At the front end of each lift arm of a model loader, the bucket swings on a steel pin. The arm is only a 5 mm plate, too thin to carry the bearing, so it needs a boss.

- Datum: the pin's axis, at the middle of the arm's thickness.
- The bucket's two ears stand 7 mm either side of the datum, 14 mm apart inside. The boss must turn between them without binding and without visible side play.
- It houses a bronze bush for an 8 mm pin, 10 mm outside, pressed in.
- The arm's end is a 15 mm radius of weldable structural steel; its hole is cut to suit the boss.
- Load: 810 N across the pin, slow swinging, sandy surroundings.
- 600 a year.

A plain ring turned from S355 bar does the job. It welds to the arm's structural steel without trouble.

Length comes first. The ears leave 14 mm, and 0.4 mm of play at each side gives 13.2 mm. That length spreads the load: 810 N / (8 × 13.2 mm) = 7.7 MPa on the bush, against 20 MPa if the bush were only as long as the plate is thick. The boss stands out 4.1 mm on each face of the arm, which leaves room for a weld all round.

The outside is 18 mm and the bore 10 mm. The 4 mm wall keeps its shape under the weld's heat and the bush's pressure, and the arm still has nearly 6 mm of steel around its hole. The bore is reamed after welding, in line with the other arm. Chamfers of 0.4 mm lead in the bush and clear the ears.

CAD program (CadQuery, mm):

```python
"""Tip boss. The pin's axis is z, and z = 0 is one end of the boss; the brief's datum lies at half its length, z = 6.6."""

import cadquery as cq

PLATE = 4
SIDE_PLAY = 0.4

HITCH_EARS = (25, 43)
BOSS_D = 18
TIP_BOSS_L = HITCH_EARS[1] - HITCH_EARS[0] - PLATE - 2 * SIDE_PLAY


def arm_boss(length):
    return (
        cq.Workplane("XY")
        .circle(BOSS_D / 2)
        .circle(5)
        .extrude(length)
        .faces("<Z or >Z")
        .edges()
        .chamfer(0.4)
    )


result = arm_boss(TIP_BOSS_L)
```
